Gloved users must feel a click when they press any of an instrument's five keys, with at most 5 N, and the same small part has to close the key's circuit and then spring back by itself. It lies in a round pocket, 7.3 mm across and 0.3 mm deep, on a circuit board with a grounded ring pad at the pocket's rim and a signal pad in its middle, under a thin cover film that sticks to its crown. A 2.2 mm plunger waits 0.1 mm above this film and can travel 0.35 mm in all; the place is dry, and 10,000 pieces are needed a year.

Click, contact and return spring can all come from one shallow dome that stands on the ring pad and snaps through onto the middle one. It is blanked from hard 301 strip, which takes the bending without setting, then crowned, trimmed and nickel-plated, since the bare steel's oxide would make a poor contact.

At 7 mm across it has 0.15 mm of play all round in its pocket. The crown rises 0.25 mm; with the plunger's gap of 0.1 mm this uses the 0.35 mm of travel. Rise and strip together make 0.30 mm, so the cover film lies flat over the pocket.

The strip is 0.05 mm thick. The rise is then five times the thickness, and the dome snaps instead of only bending. Thicker strip would raise the force steeply. I estimate a peak of 3 N, to be tested on each lot.

The model, in FreeCAD:

```python
"""Key dome. Hard strip that stands on the board's ring pad, and snaps through onto the middle pad"""

import FreeCAD as App
import Part
from FreeCAD import Vector

DOME_D = 7
DOME_T = 0.05
DOME_RISE = 0.25
DOME_R = (DOME_D**2 / 4 + DOME_RISE**2) / (2 * DOME_RISE)

centre = Vector(0, 0, DOME_RISE - DOME_R)
p = Part.makeCylinder(DOME_D / 2, 2, Vector(0, 0, -1))
p = p.common(Part.makeSphere(DOME_R + DOME_T, centre))
p = p.cut(Part.makeSphere(DOME_R, centre))

result = p
Part.show(result)
```
